- Closes one end of the round pod at a drone's wing hinge, and steadies the end of the hinge shaft.
- Datum: middle of the hinge, y along its axis.
- The neighbouring ring ends at y 117, is 98 mm across there, and turns with the wing. The cone stands still.
- The shaft's 12 mm tip reaches from y 117 to y 130. It runs in a plastic bush, 14 mm outside and 12 mm long, with a 20 x 1 mm flange facing the shaft.
- A 16 mm carbon rod comes from the fuselage at y 203, square to the axis. It ends at the axis in an M8 thread-forming stud, 18 mm long. This rod alone holds the cone. Inside the fuselage a clamp collar on the rod bears on a beam, and keeps the rod from moving outward.
- Wind on the parked aircraft brings about 65 N sideways.
- The outline should go on smoothly from the ring. Rain and propeller wash.
- 80 a year.

The cone is cover and bearing support in one. Printed from PA12 powder, the curved shell and its inner structure come out as one piece.

It starts at y 118, 1 mm from the turning ring, and runs out to a point at y 286. The wall is 2 mm, thinning to 1.8 mm at y 262, where the skin slopes.

The bush is pressed into a hub of 22 mm diameter. A printed hole strays by about 0.2 mm, too much for a press fit, so the seat is printed at 13.5 mm and then reamed to 14 H7. Crossed ribs, 3 mm thick and 11 mm deep, tie the hub to the shell, so the shaft's side force reaches the skin in four places. Open spaces between the ribs let the loose powder out.

At y 203 a solid 22 mm boss crosses the cone. The rod enters it through a 16.2 mm bore as far as the axis, so the long socket takes the bending. The stud then forms its own thread in a 7.2 mm hole, 22 mm deep, and only has to pull. With the collar slackened, turning the rod back and drawing it into the fuselage frees the cone, and no fastener shows outside.

The model, in CadQuery:

```python
"""Root cone. The tail cone; its rod comes from -x."""

import cadquery as cq

HINGE_X = 545
SPLAY = 6
FOLD = 90 - SPLAY
ROOT_LINE = ((0, 51), (150, 48), (262, 19), (286, 0))  # station, radius
ROOT_WALL = 2
RING_Y = 117
SEAM = 1
ROD_Y = 203
ROD_D = 16
ROD_X = (206, 545)
ROD_STUD = (8, 18)
CONE_BUSH = (12, 14, 12, 20, 1)
REAMING = 0.5  # stock in the bush's printed seat, which is reamed to 14 H7


def root_body(inset=0):
    """A body about the y axis, so far under its skin, from tangent arcs that run out from its thickest station."""
    waist, shoulder, neck, tip = [(r - inset, y) if r else (0, y - 1.5 * inset) for y, r in ROOT_LINE]
    return (
        cq.Workplane("XY")
        .moveTo(shoulder[0], -shoulder[1])
        .threePointArc(waist, shoulder)
        .tangentArcPoint(neck, relative=False)
        .tangentArcPoint(tip, relative=False)
        .lineTo(0, -shoulder[1])
        .close()
        .revolve(360, (0, 0), (0, 1))
        .rotate((0, 0, 0), (0, 1, 0), -FOLD / 2 - 90)
    )


def root_shell(start, end):
    slab = cq.Workplane("XY", origin=(0, start, 0)).box(120, end - start, 120, centered=(True, False, True))
    return root_body().cut(root_body(ROOT_WALL)).intersect(slab)


face = RING_Y + 0.2 + CONE_BUSH[4]
web = cq.Sketch().circle(11).rect(3, 110, angle=45).rect(3, 110, angle=-45).clean()
inside = (
    cq.Workplane("XZ", origin=(0, face, 0))
    .placeSketch(web)
    .extrude(-CONE_BUSH[2] + CONE_BUSH[4])
    .union(cq.Workplane("YZ", origin=(0, ROD_Y, 0)).circle(ROD_D / 2 + 3).extrude(50, both=True))
    .intersect(root_body(ROOT_WALL / 2))
)
shell = root_shell(RING_Y + SEAM, 300)

bush_seat = (
    cq.Workplane("XZ", origin=(0, face, 0))
    .circle((CONE_BUSH[1] - REAMING) / 2)
    .extrude(CONE_BUSH[2], both=True)
)
rod_end = cq.Workplane("YZ", origin=(ROD_X[1] - HINGE_X, ROD_Y, 0))
cone = (
    shell.union(inside)
    .cut(bush_seat)
    .cut(rod_end.circle(ROD_D / 2 + 0.1).extrude(-60))
    .cut(rod_end.circle(0.45 * ROD_STUD[0]).extrude(ROD_STUD[1] + 4))
)

result = cone
```
